- Left half of a gear case in a toy puppy's head. It also holds the left eye.
- Datum: the cam's axis. X rearward, Z up, Y from the head's middle, left negative.
- The other half meets it at Y 3, held by two 2.3 × 8 mm thread-forming screws at X 1.3, Z −14.9 and X 8.9, Z 12.6.
- Double gears, 15.7 mm across, on 2 mm steel pins at X 11.3, Z −5.3 and X 17.1, Z 2.9. The pins end at Y −6.6.
- Motor pinion: X 19.4, Z 12.4.
- Cam gear: 21 mm across; its 4 mm hub passes out to a cam beyond Y −6.6.
- Eye: an ABS stem, 4 mm with a flat, at X 0, Z 13, ending at Y −6.4. A lid turns on it beyond Y −10.7.
- Jaw pin: 2 mm, at X −8.7, Z −16.7, held from below and in front by the head. The jaw's arm sits on it beyond Y −6.8.
- Head bosses: Y −15.2, Z −10.1, X 6.3; Y −2, Z 22.3, X 1.3. Each takes a 2.3 mm screw from the rear.
- Switch: 5 × 3.4 × 4.5 mm, pressed by the lid at X 10, Y −11.6, Z 17.8; its plunger points up, leaning 37° forward.
- Motor stalled: 35 mN·m at the cam. 100,000 a year.
- A child may pull the jaw's lip down with 70 N, 23 mm in front of the pin. The jaw meets its stop 19 mm above the pin, so the pin thrusts rearward with 70 × 23/19 = 85 N, shared by the two halves of the case.

The eye and the switch are bonded on, so I choose ABS, which bonds well to the eye's ABS. At a stall the cam gear's teeth see only 35/10 = 3.5 N, and 1.2 mm walls carry that. A pull on the jaw weighs more: this half's 42 N at the pin puts 42 × 39/32.4 = 51 N on the lower lug, 8.8 mm out from the wall. Lug and rib together have a section modulus of about 19 mm³ there, so they see 51 × 8.8/19 = 24 MPa, and ABS yields at about 40.

The tray opens toward the other half, so gears and pins go in from one side. Its outline follows the gears, which keeps the space beside it free for lids and jaw. The steel pins slip into 2.02 mm bores with bosses behind them. The cam gear's hub runs in a plain 4.1 mm hole. Short pedestals set the height of the double gears, and a small post stands before the motor's pinion so that it cannot creep off its shaft.

Outside, a socket with a matching flat keeps the eye from turning. Below, a slot open to the front slides over the jaw's pin and closes the bearing that the head leaves open. Two lugs with side-open slots meet the head's bosses, so that the mould can form them. A ledge with two fences locates the switch.

CAD program (CadQuery, mm):

```python
"""Face tray. X runs from the head's seam and Z from the collar's base, so the cam's axis lies at X -13.3, Z 35.7."""

import math
import cadquery as cq

LID_AXIS, JAW_AXIS = (-13.3, 48.7), (-22, 19)  # in the head: rearward of its seam, and above the collar's base
LID_IN = 18.1
PILOT = 1.8
CLEAR = 2.5
BOSS = 4.6
MODULE = 0.5
MOTOR_TEETH, PINION_TEETH, WHEEL_TEETH, CAM_TEETH = 9, 10, 30, 40
FACE, LEVEL, SHAFT, CASE_WALL = 2, 2.5, 2, 1.2  # a wheel's width, the step from stage to stage
FIRST_SPAN, SPAN, CAM_SPAN = (MODULE * n / 2 for n in (MOTOR_TEETH + WHEEL_TEETH, PINION_TEETH + WHEEL_TEETH, PINION_TEETH + CAM_TEETH))
BEARING = 4.1
CAM_ARM = 13
CAM_AXIS = (LID_AXIS[0], LID_AXIS[1] - CAM_ARM)
GEAR_WAYS = (-25, 55, 76)  # from the cam to the second gear, the first gear and the motor
FACE_LEFT = -6.4
FACE_SPLIT = 3
FACE_GEAR_Y = 2.6
FACE_CASE_SCREWS = [(-12, 20.8), (-4.4, 48.3)]
FACE_LUGS = [((-15.2, 25.6), -7), ((15.2, 25.6), -7), ((-2, 58), -12)]  # place, and the face that bears on the boss
LUG_T, END_PLAY = 1.9, 0.15
WEB_IN = 10.7
WEB_OUT = 12.4
EYE_STEM = 4
STEM_END = 6.4
LID_TO = 150
JAW_ARM_Y = 7.9
JAW_ARM_T = 2.2
HOME, HOME_STROKE, HOME_PRESSED = (5, 3.4, 4.5), 2, 1.2  # the switch that the open lids press: its body, its whole travel and what is used of it


def peg(p, start, end, d, draft=0.6):
    """A round post or hole along Y: d across at start, and wider by its draft toward end."""
    length = abs(end - start)
    return cq.Workplane(obj=cq.Solid.makeCone(
        d / 2, d / 2 + length * math.tan(math.radians(draft)), length,
        cq.Vector(p[0], start, p[1]), cq.Vector(0, end - start, 0)))


def pilot(p, floor, mouth):
    """The drafted hole for a thread-forming screw."""
    return peg(p, floor, mouth, PILOT + 0.1 - 0.02 * abs(mouth - floor), 0.57)


def slab(corners, start, end, draft):
    """A polygon drawn along Y: true to size at start, and narrower by its draft toward end."""
    return cq.Workplane("XZ", origin=(0, start, 0)).polyline(corners).close().extrude(start - end, taper=draft)


def box(a0, a1, b0, b1):
    return [(a0, b0), (a1, b0), (a1, b1), (a0, b1)]


def polar(p, r, degrees):
    return (p[0] + r * math.cos(math.radians(degrees)), p[1] + r * math.sin(math.radians(degrees)))


def band(circles, level, inset=0.0):
    """The outline of a band laid round circles (centre, radius), which are listed anticlockwise."""
    def at(p, r, t):
        x, z = polar(p, r - inset, t)
        return cq.Vector(x, level, z)

    ways = [math.degrees(math.atan2(q[1] - p[1], q[0] - p[0]) - math.acos((r - s) / math.dist(p, q))) for (p, r), (q, s) in zip(circles, circles[1:] + circles[:1])]
    edges = []
    for k, (p, r) in enumerate(circles):
        (q, s), a, b = circles[(k + 1) % len(circles)], ways[k - 1], ways[k]
        edges.append(cq.Edge.makeThreePointArc(at(p, r, a), at(p, r, a + (b - a) % 360 / 2), at(p, r, b)))
        edges.append(cq.Edge.makeLine(at(p, r, b), at(q, s, b)))
    return cq.Wire.assembleEdges(edges)


SECOND_AXIS = polar(CAM_AXIS, CAM_SPAN, GEAR_WAYS[0])
FIRST_AXIS = polar(SECOND_AXIS, SPAN, GEAR_WAYS[1])
MOTOR_AXIS = polar(FIRST_AXIS, FIRST_SPAN, GEAR_WAYS[2])
FACE_CASE = [(JAW_AXIS, 3.2), (SECOND_AXIS, 9.7), (FIRST_AXIS, 9.7), (MOTOR_AXIS, 7.4), (LID_AXIS, 3.8), (CAM_AXIS, 12.2)]
WEB_REAR = [polar(LID_AXIS, LID_IN + 0.1, 180 - LID_TO), (LID_AXIS[0] + 4.2, LID_AXIS[1] + 0.5)]  # the edge of the lids' webs that presses the home switch
WEB_START, WEB_END = (cq.Vector(x, -(WEB_IN + WEB_OUT) / 2, z) for x, z in WEB_REAR)
WEB_WAY = (WEB_END - WEB_START).normalized()
HOME_PLACE = cq.Plane((WEB_START + WEB_END) * 0.5, WEB_WAY, WEB_WAY.cross(cq.Vector(0, -1, 0)))  # at the plunger's tip, with the body at -Z


def case(end, inset=0.0):
    """The drafted body of the gear case, from the split to end."""
    narrower = inset + (FACE_SPLIT - end) * math.tan(math.radians(0.6))
    return cq.Workplane(obj=cq.Solid.makeLoft([band(FACE_CASE, FACE_SPLIT, inset), band(FACE_CASE, end, narrower)], True))


def lug_slot(k, way):
    """A screw's slot in a lug, open to one side for the mould."""
    (y, h), u = FACE_LUGS[k]
    return (
        cq.Workplane("YZ", origin=(u - 1, 0, 0))
        .polyline([(y - way * 1.3, h - CLEAR / 2), (y + way * 6, h - CLEAR / 2 - 0.08), (y + way * 6, h + CLEAR / 2 + 0.08), (y - way * 1.3, h + CLEAR / 2)])
        .close()
        .extrude(LUG_T + 2)
    )


def home_nest():
    """A ledge and two fences for the home switch, on the tray's outer side."""
    (wide, thick, high), gap = HOME, HOME_STROKE - HOME_PRESSED
    wall, low = FACE_LEFT + 0.5 - HOME_PLACE.origin.y, -gap - high
    nest = (
        slab(box(-wide / 2 + 0.5, wide / 2 + 1.2, low - 1.2, -gap - 0.8), -wall, 0, 0.6)
        .cut(slab(box(-wide, wide / 2 + 0.05, low - 0.05, 0), 1, -thick / 2, 0.6))
        .cut(slab(box(-wide, wide / 2 - 1, low + 1, 0), 1, -wall, 0.6))
        .union(slab(box(-wide / 2 + 0.5, -wide / 2 + 1.6, low, -gap - 0.8), -wall, -thick / 2, 0.6))
    )
    return cq.Workplane(obj=nest.val().moved(HOME_PLACE.location))


def jaw_fork():
    """The slot, open to the front, with which the tray takes the jaw's pin."""
    u, h = JAW_AXIS

    def outline(level):
        r = SHAFT / 2 + 0.05 + (FACE_SPLIT - level) * math.tan(math.radians(0.55))
        return (
            cq.Workplane("XZ", origin=(0, level, 0))
            .moveTo(u, h - r)
            .threePointArc((u + r, h), (u, h + r))
            .lineTo(u - 1.5, h + r)
            .lineTo(u - 4, h + r + 1)
            .lineTo(u - 4, h - r - 1)
            .lineTo(u - 1.5, h - r)
            .close()
            .val()
        )

    return cq.Workplane(obj=cq.Solid.makeLoft([outline(-JAW_ARM_Y), outline(FACE_SPLIT + 0.1)], True))


floor = FACE_LEFT + CASE_WALL
start = FACE_LEFT + 0.5

# the lug with its rib, and the eye's socket
(y, h), u = FACE_LUGS[0]
lug = slab(box(u - 0.02, u + LUG_T + 0.05, h - 3.1, h + 3.1), start, y - 2.6, 0.5).cut(lug_slot(0, -1))
rib = slab(box(u - 0.02, u + 9, h - 4.6, h - 2.8), start, y - 2.6, 0.5).intersect(
    cq.Workplane("XY")
    .polyline([(u - 1, start), (u + 7, start), (u + LUG_T + 0.5, y - 2.6), (u - 1, y - 2.6)])
    .close()
    .extrude(h)
)
socket = peg(LID_AXIS, -(STEM_END - 0.2), -12, EYE_STEM).intersect(
    slab(box(LID_AXIS[0] - 3, LID_AXIS[0] + 1.36, 40, 60), -12, -4, 0.6)
)

(_, h), u = FACE_LUGS[2]
top_lug = slab(box(u - 0.02, u + LUG_T + 0.05, LID_AXIS[1] + 3.3, h + 3.1), FACE_SPLIT, FACE_LEFT, 0.5).cut(lug_slot(2, 1))

tray = (
    case(FACE_LEFT)
    .union(lug)
    .union(rib)
    .union(peg(LID_AXIS, -WEB_IN, start, 6.6))
    .union(peg(JAW_AXIS, -(JAW_ARM_Y - JAW_ARM_T / 2 - 0.2), start, 5.8))
    .union(top_lug)
    .union(home_nest())
    .cut(case(floor, CASE_WALL))
)

for p in FACE_CASE_SCREWS:
    tray = tray.union(peg(p, FACE_SPLIT, floor, BOSS))
tray = tray.union(peg(JAW_AXIS, FACE_SPLIT, floor, 6))
for k, p in ((2, FIRST_AXIS), (3, SECOND_AXIS)):
    tray = tray.union(peg(p, FACE_GEAR_Y - k * LEVEL + 0.1 - END_PLAY, floor, 3.9))
    tray = tray.union(peg(p, FACE_LEFT - 1.2, FACE_LEFT + 0.5, BOSS))
tray = tray.union(peg(MOTOR_AXIS, FACE_GEAR_Y - FACE - 0.7, floor, 2.2))  # keeps the pinion on the motor's shaft

tray = (
    tray.cut(socket)
    .cut(jaw_fork())
    .cut(cq.Workplane("XZ").pushPoints([CAM_AXIS]).circle(BEARING / 2).extrude(8))
    .cut(cq.Workplane("XZ").pushPoints([FIRST_AXIS, SECOND_AXIS]).circle((SHAFT + 0.02) / 2).extrude(0.2 - FACE_LEFT))
)
for p in FACE_CASE_SCREWS:
    tray = tray.cut(pilot(p, floor, FACE_SPLIT + 0.5))

result = tray
```
